A bench-top bath is cooled by an R134a circuit, which is evacuated and charged once through an access valve. This part joins that valve to the compressor.

- Datum: centre of the mouth of the compressor's charging socket; left is as seen from the rear. The socket has a 6.5 mm bore, faces the left side panel, and takes 8 mm of the part.
- The valve's socket has a 6.5 mm bore, 8 mm deep. Its mouth lies 15 mm further left and 65 mm toward the front, at the same height, and opens rearward.
- The valve is 30 mm long, weighs 22 g, points forward and is held by this part alone.
- The side panel stands 30 mm left of the datum.
- The compressor rocks on rubber mounts.
- Tight against vacuum and 18 bar of refrigerant with ester oil.
- 1,500 a year.

The valve is as long as the whole space between socket and side panel, so it can't point outward. The tube therefore leaves the compressor sideways and turns 90° toward the front.

I use 6.35 × 0.8 mm copper tube, bent on a CNC bender and brazed at both ends. In the 6.5 mm sockets it leaves 0.075 mm all round for the braze. At 18 bar the wall sees 1.8 × 6.35 / (2 × 0.8) = 7 MPa, which is little even for copper softened by the torch.

The bend radius is 13 mm, about twice the diameter. It leaves 10 mm straight at the compressor end: 8 mm for the socket and 2 mm outside it, so the joint stays on round tube. The other straight is 60 mm.

The valve hangs on nothing else and moves with the compressor. The tube isn't strained by the rocking, so it needs no loop.

The part in build123d (millimetres):

```python
"""Charging tube. The origin is the centre of its end in the compressor's socket, 8 mm right of the datum; x points right as seen from the rear, y to the front, z up."""

from build123d import *

LINE_D = 6.35
LINE_WALL = 0.8
LINE_R = 13
LAP = 8
CHARGE = (-72, 15, 130)
SIDE_RUN = 87
CHARGE_END = 80
CUT = Mode.SUBTRACT
CHARGING_TUBE = ([(x, y, CHARGE[2]) for x, y in ((CHARGE[0] + LAP, CHARGE[1]), (-SIDE_RUN, CHARGE[1]), (-SIDE_RUN, CHARGE_END + LAP))], LINE_R, LINE_D, LINE_WALL)


def tube(path, radius, d, wall=None):
    """A bent tube or rod that starts at the origin."""
    with BuildPart() as bent:
        with BuildLine() as centre:
            FilletPolyline(*[Vector(p) - Vector(path[0]) for p in path], radius=radius)
        with BuildSketch(Plane((0, 0, 0), z_dir=Vector(path[1]) - Vector(path[0]))):
            Circle(d / 2)
            if wall:
                Circle(d / 2 - wall, mode=CUT)
        sweep(path=centre.wire())
    return bent.part


result = tube(*CHARGING_TUBE)
```
